This piece closes a spray pump from below, seats its inlet ball and holds its dip tube. Heights are from the pump body's foot, offsets rearward from the column's axis.

- Column bore: 21.8 mm at the foot, 21.0 mm from height 1, 20.9 mm at height 6.7, 20.6 mm above 7.5. Four windows, 4.6 mm wide, sills at 4.3, lie 5.5 mm before and behind the axis on both flanks. Two grooves, front and rear, 2.1 mm wide, 22.1 mm across, 6.6 high.
- O-ring 18 × 1.5 at 8.7, in the bore, kept down by four ribs of the column that start at 9.7.
- O-ring 4.5 × 1.5 at 11.8, offset 5.7, in a 6.9 mm pocket.
- Ball, 4 mm: centre 14.0, offset 5.7.
- Dip tube, 4 mm: vertical, offset 6.5, top end at 7.2.
- Gasket, bore 19.2 mm, top at −4.2; collar lip, hole 22.2 mm, presses down at −2.2.
- Bottle neck bore 21.5 mm.
- Air enters the column by the pump cylinder's vent, offset −9.6, and passes from column to bottle.
- Loads: 16 bar inside the small ring, 1.8 N m twist.
- 300,000 a year.

One PP moulding joins all these interfaces. Two slides above the flange free the barbs and keys; above them a solid cavity forms the ball's seat and both O-ring steps without a seam. The steps are open at the top for the same reason. They leave 1.2 mm for a 1.5 mm cord, a squeeze of a fifth.

The seat is a 60° cone, 3.7 mm wide at the top; the ball touches it at 3.5 mm. Below it a socket grips 6 mm of the dip tube, with a small ring that bites.

The plug is pressed into the column, and four barbs 0.5 mm proud catch on the window sills. At 16 bar the small ring's area takes 1.6 × 37 = 60 N, which the barbs carry.

Two keys in the grooves take the twist: 1,800 / 10.75 / 2 = 84 N each, on 0.47 × 5.6 mm, which is what draft, the keys' chamfer and the column's lead-in leave, or 32 MPa. That is at PP's yield, so it needs a test. A 1.5 mm hole in the deck passes the air.

CAD program (CadQuery, mm):

```python
"""Stem."""

import math
import cadquery as cq

DRAFT = 0.6  # the least that the moulds take
PLAY = 0.1
SEAT_RING = (4.5, 1.5)
GLAND_DEPTH = 1.2
GLAND_W = 2
STEP_Z = 119
NECK_H = 10.2
GASKET_SET = 1.1
GASKET_BORE_R = 9.6
HEAD_Z, WALL = 134.5, 1.3
RING_R = 14.2
PLUG_R, PLUG_STEP_Z, PLUG_GLAND_R, PLUG_RING_Z, DECK_Z, FLANGE_R, FLANGE_T = 10.5, 6.7, 10.3, 8.7, 10.5, 12.5, 2  # the stem
VENT_X = -9.6
RISER_X = 6.5
SEAT_RING_Z = 11.8
SEAT_Z = 13.2
SEAT_X = 5.7
BARB_X, BARB_Z, BARB_W, BARB = 5.5, 4.3, 4, 0.5  # four on the stem's plug, which bear on their sills without slack
KEYS = 2
KEY_W = 2
KEY_H = 6.4
KEY_LEAD = 0.4
TUBE_D = 4
TUBE_GRIP = 6
SOCKET_TOP = 7.2
SOCKET_R = 1.9
SOCKET_RING = 0.04
SEAT_R = SEAT_RING[0] / 2
SEAT_GLAND_R, PLUG_ROOT_R = SEAT_R + GLAND_DEPTH, PLUG_GLAND_R - GLAND_DEPTH
NECK_TOP = STEP_Z + NECK_H
FLANGE_Z = NECK_TOP + GASKET_SET - HEAD_Z
SEAT_TOP_R, SEAT_BORE_R = 1.85, 1.25  # a cone of 60 degrees


def lean(length, degrees=DRAFT):
    """How far a wall leans over a length."""
    return length * math.tan(math.radians(degrees))


def turned(*points, x=0):
    """Revolves an outline of (radius, height) about the vertical axis at x."""
    return cq.Workplane("XZ", origin=(x, 0, 0)).polyline(points).close().revolve(360, (0, 0, 0), (0, 1, 0))


def tube_socket():
    """The room for an end of the dip tube: a lead-in at the mouth, and a ring that bites."""
    return turned((0, 0), (TUBE_D / 2 + 0.2, 0), (SOCKET_R + 0.03, 0.7), (SOCKET_R, 3), (SOCKET_R - SOCKET_RING, 3.4), (SOCKET_R, 3.5),
                  (SOCKET_R - 0.03, TUBE_GRIP), (0, TUBE_GRIP))


def stem_keys(play=0):
    """The keys that hold the ball's seat in the middle of its gland when the head is twisted, or with play their grooves in the column."""
    return (
        cq.Workplane("XY")
        .polarArray(PLUG_R + BARB + play - WALL / 2, 0, 360, KEYS)
        .rect(WALL, KEY_W + 2 * play)
        .extrude(KEY_H + 4 * play, taper=DRAFT)
        .faces(">Z").edges().chamfer(KEY_LEAD)
    )


under_deck, flange_top = DECK_Z - WALL, FLANGE_Z + FLANGE_T
socket_z, seat_foot = SOCKET_TOP - TUBE_GRIP, SEAT_Z - (SEAT_TOP_R - SEAT_BORE_R) * math.sqrt(3)
land_r, land_z, shoulder_r, shoulder_z = PLUG_GLAND_R - PLAY, PLUG_RING_Z - GLAND_W / 2, SEAT_GLAND_R - PLAY, SEAT_RING_Z - GLAND_W / 2

stem = turned(
    (0, DECK_Z), (land_r - 0.02, DECK_Z), (land_r + 0.02, PLUG_STEP_Z + 0.6), (PLUG_R, PLUG_STEP_Z - 0.2),
    (PLUG_R + lean(PLUG_STEP_Z - flange_top), flange_top), (FLANGE_R - 0.05, flange_top), (FLANGE_R, FLANGE_Z), (GASKET_BORE_R + 0.35, FLANGE_Z),
    (GASKET_BORE_R + 0.3, FLANGE_Z - 3), (PLUG_R - 1.45, FLANGE_Z - 3), (PLUG_R - 1.6, PLUG_STEP_Z - 1.5),
    (PLUG_ROOT_R - 1.1, PLUG_STEP_Z + 0.3), (PLUG_ROOT_R - 1.15, under_deck), (0, under_deck),
)

# barbs that snap into windows of the column
barbs = turned((PLUG_R - BARB, BARB_Z), (PLUG_R, BARB_Z), (PLUG_R + BARB, BARB_Z + 0.1), (PLUG_R + BARB, BARB_Z + 0.4), (PLUG_R - BARB, BARB_Z + 3))
barbs = barbs.intersect(
    cq.Workplane("XY").rarray(2 * BARB_X, 1, 2, 1).box(BARB_W, 2 * RING_R, DECK_Z, centered=(True, True, False))
)
stem = stem.union(barbs).union(stem_keys())

# the tube's boss
stem = stem.union(turned((0, socket_z), (shoulder_r - 0.25, socket_z), (shoulder_r, under_deck), (0, under_deck), x=RISER_X))

# open step for the plug's O-ring, with a lead-in
stem = stem.cut(turned((PLUG_ROOT_R, land_z), (PLUG_R, land_z), (PLUG_R, DECK_Z), (PLUG_ROOT_R - 0.3, DECK_Z), (PLUG_ROOT_R, DECK_Z - 0.5)))

stem = stem.union(turned((0, under_deck), (shoulder_r, under_deck), (shoulder_r - 0.03, shoulder_z), (SEAT_R, shoulder_z), (SEAT_R, SEAT_Z), (0, SEAT_Z), x=SEAT_X))
stem = stem.cut(turned((0, under_deck), (SEAT_BORE_R - 0.05, under_deck), (SEAT_BORE_R, seat_foot), (SEAT_TOP_R, SEAT_Z), (0, SEAT_Z), x=SEAT_X))
stem = stem.cut(turned((0, socket_z), (SEAT_BORE_R + 0.05, socket_z), (SEAT_BORE_R - 0.05, under_deck), (0, under_deck), x=RISER_X))
stem = stem.cut(tube_socket().translate((RISER_X, 0, socket_z)))

# air hole, out of line with the cylinder's vent
stem = stem.cut(cq.Workplane("XY", origin=(VENT_X / 2, 0, DECK_Z)).circle(0.75).extrude(-WALL))

result = stem
```
